- Turns a steering motor's rotation into the sliding of a toy car's tie rod.
- Runs on a fixed 2 mm steel pin between two posts 13 mm apart. Datum: 0.35 mm inside the first post.
- From 0 to 3 mm a gear wheel sits on it. The wheel's two spring bars, 4.9 mm apart, grip a 5 mm hexagon and slip round it at up to 0.105 N m.
- The tie rod's acetal rack, module 0.5, lies at 5.5 to 10.5 mm, its pitch line 2.65 mm from the pin's axis.
- One radian must move the rack 2.5 mm; it travels 5.8 mm each way.
- The wheel must not wander on to the rack.
- 100,000 a year.

A travel of 2.5 mm per radian at module 0.5 means ten teeth. So few would be undercut, so I shift them outward by 0.3 module, which is also where the rack's pitch line lies. It leaves 0.97 mm of plastic between the tooth roots and the bore. When the clutch slips, the rack pushes back with 0.105 / 0.0025 = 42 N, so that wall is needed.

The piece is nylon, because the rack is acetal and unlike plastics wear each other less. It is moulded in one: a 5 mm hexagon for the clutch, a 6.8 mm flange, the teeth, and a plain hub that fills the gap to the second post. The flange is 0.9 mm thick and keeps the wheel away from the rack. The teeth are 6.8 mm long, wider than the rack, so end float uncovers at most 0.15 mm of it. The bore is a straight 2.12 mm.

The model, in OpenSCAD:

```openscad
// Rack pinion, along z. The brief's datum, the hexagon's free end, is at z = -25.

$fn = 96;
eps = 0.01;

MODULE = 0.5;
PRESSURE = 20;
BACKLASH = 0.06;
SHIFT = 0.3;  // plus on pinions, minus on wheels
GEAR_PIN = 2;
GEAR_PLAY = 0.12;  // of a moulded bore on a steel pin or shaft
GATE_STEP = 0.8;  // at the end of a gear's hub
GEAR_HUB = [3.95, 3.75];
STEER_GEAR = [48, 10];
STEER_GEAR_X = [-25, -22, -14.3, -12.5];
CLUTCH_HEX = 5;

start = STEER_GEAR_X[0];
shoulder = STEER_GEAR_X[1];
face = STEER_GEAR_X[2];
end = STEER_GEAR_X[3];

function polar(radius, degrees) = radius * [cos(degrees), sin(degrees)];

// Points on the arc from a through b to c.
function arc(a, b, c, steps = 12) =
    let (
        u = b - a,
        v = c - a,
        centre = a + [v.y * (u * u) - u.y * (v * v), u.x * (v * v) - v.x * (u * u)] / (2 * cross(u, v)),
        p = a - centre,
        q = c - centre,
        sweep = atan2(cross(p, q), p * q)
    )
    [for (i = [0 : steps])
        let (t = sweep * i / steps)
        centre + [p.x * cos(t) - p.y * sin(t), p.x * sin(t) + p.y * cos(t)]];

// A hexagonal prism from z0 down to z1, with a corner on +x; edge rounds its lower end.
module hexagon(flats, z0, z1, edge) {
    corner = 1 / cos(30);
    rotate_extrude($fn = 6)
        polygon([
            [0, z1],
            [0, z0],
            [flats / 2 * corner, z0],
            for (a = [0 : 7.5 : 90])
                [(flats / 2 - edge + edge * cos(a)) * corner, z1 + edge - edge * sin(a)]
        ]);
}

// Pinions are topped, so that their teeth keep a land.
function tip_diameter(teeth, shift) = MODULE * (teeth + 2 + 2 * shift - 0.6 * max(shift, 0));

// Involute teeth of 20 degrees, one of them on +x.
module gear_sketch(teeth, shift) {
    pitch = MODULE * teeth / 2;
    base = pitch * cos(PRESSURE);
    tip = tip_diameter(teeth, shift) / 2;
    root = pitch - MODULE * (1.25 - shift);
    thick = MODULE * (PI / 2 + 2 * shift * tan(PRESSURE)) - BACKLASH;

    function half(r) =
        let (roll = acos(min(base / r, 1)))
        (thick / 2 / pitch + tan(PRESSURE) - tan(roll)) * 180 / PI - PRESSURE + roll;

    middle = (base + tip) / 2;
    polygon([
        for (k = [0 : teeth - 1])
            let (mid = 360 * k / teeth)
            each concat(
                [polar(root, mid - half(base))],
                arc(polar(base, mid - half(base)), polar(middle, mid - half(middle)), polar(tip, mid - half(tip))),
                arc(polar(tip, mid + half(tip)), polar(middle, mid + half(middle)), polar(base, mid + half(base))),
                [polar(root, mid + half(base))]
            )
    ]);
}

// Straight, so that the gear keeps its centre distance; a step in the hub's second end keeps the gate's scar off the housing.
module gear_bore() {
    translate([0, 0, start - eps])
        cylinder(d = GEAR_PIN + GEAR_PLAY, h = end - start + 2 * eps);
    translate([0.4, -3, end - GATE_STEP])
        cube([2.6, 6, GATE_STEP + eps]);
}

difference() {
    union() {
        hexagon(CLUTCH_HEX, shoulder, start, 0.3);
        translate([0, 0, shoulder])
            cylinder(d = 6.8, h = 0.9);
        translate([0, 0, shoulder + 0.9])
            linear_extrude(face - shoulder - 0.9)
                gear_sketch(STEER_GEAR[1], SHIFT);
        translate([0, 0, face])
            cylinder(d1 = GEAR_HUB[0], d2 = GEAR_HUB[1], h = end - face);
    }
    gear_bore();
}
```
